A motor's brush slides in a brass guide, 10 mm across and at 75 V, which has to be held and insulated in an aluminium bracket that gets hot; with four to a motor, 4,800 of these insulators are needed a year. The bracket offers a 14 mm bore that runs 5.2 mm inward from a shoulder, the datum, with a 3 mm round keyway 6.6 mm off the axis, and a 16.4 mm recess outward from it. A screwed cap on the guide has its face 3 mm outward of the shoulder, and must be able to squeeze a 1.5 mm O-ring to 1.15 mm against this part, whose angle must not change as the cap is tightened.

The insulator is a phenolic sleeve pressed directly round the finished brass guide. That leaves no gap for brush dust between the two, and phenolic doesn't soften with heat as a thermoplastic would.

The sleeve is about 13.8 mm across, so it has nearly 2 mm of wall between live brass and bracket. It reaches 6.5 mm inward from the shoulder, 1.3 mm past the end of the bore, which lengthens the path that dust would have to bridge.

Outward of the shoulder a 16 mm collar, 1.85 mm thick, sets the depth. It leaves exactly 1.15 mm under the cap for the squeezed O-ring.

A round rib along the sleeve, up to 2.8 mm across, fits the keyway. It sets the brush's angle and takes the torque of the cap. Its play of 0.11 mm a side would still let the sleeve turn by about 1 degree, and the collar stops the sleeve only inward, so the sleeve is also glued into the bracket. The rib starts 1 mm from the inner end, so the plain round enters the bore first. Sleeve and rib taper slightly to leave the mould.

On a plain round guide only the phenolic's shrinkage would grip, and the cap could turn guide and brush together inside the sleeve. The guide's designer is therefore asked for a diamond knurl, 0.3 mm deep, over the middle 6 mm of the sleeve's length. The phenolic fills it, which locks the guide against both the cap's torque and its pull. The knurl may measure no more than 10 mm over its crests, so the wall round it stays as thick, and the bore is drawn plain at that size. The guide's plain ends, about 1.2 mm each, still close the mould and keep dust out.

CAD program (CadQuery, mm):

```python
"""Brush holder. The insulating sleeve that is moulded round a brush guide.

z points outward from the sleeve's inner end, so the bracket's shoulder lies at z = 6.5. HOLDER_R, HOLDER_SEAT,
HOLDER_TOP and CAP_R are distances from the motor shaft's axis.
"""

import cadquery as cq

ORING_SEAT = 1.15
CAP_D = 16
CAP_R = 43
CAP_H = 7.5
GUIDE_D = 10  # also over the crests of the guide's knurl, which the phenolic fills; the bore is drawn plain
HOLDER_D = 14
HOLDER_R = 26
HOLDER_SEAT = 32.5
HOLDER_KEY, HOLDER_KEY_R = 3, 6.6  # a round key lays the brush's way along the shaft and takes the cap's torque
HOLDER_TOP = CAP_R - CAP_H - ORING_SEAT  # an O-ring between holder and cap shuts the live brass in
HOLDER_L = HOLDER_TOP - HOLDER_R

seat = HOLDER_SEAT - HOLDER_R
holder = (
    cq.Workplane("XZ")
    .polyline([
        (GUIDE_D / 2, 0),
        ((HOLDER_D - 0.3) / 2, 0),
        ((HOLDER_D - 0.1) / 2, seat),
        (CAP_D / 2, seat),
        ((CAP_D + 0.1) / 2, HOLDER_L),
        (GUIDE_D / 2, HOLDER_L),
    ])
    .close()
    .revolve(360, (0, 0, 0), (0, 1, 0))
    .faces("<Z")
    .edges(cq.selectors.RadiusNthSelector(-1))
    .chamfer(0.4)
)
key = cq.Solid.makeCone(
    HOLDER_KEY / 2 - 0.2, HOLDER_KEY / 2 - 0.11, seat - 1, pnt=cq.Vector(HOLDER_KEY_R, 0, 1)
)

result = holder.union(cq.Workplane(obj=key))
```
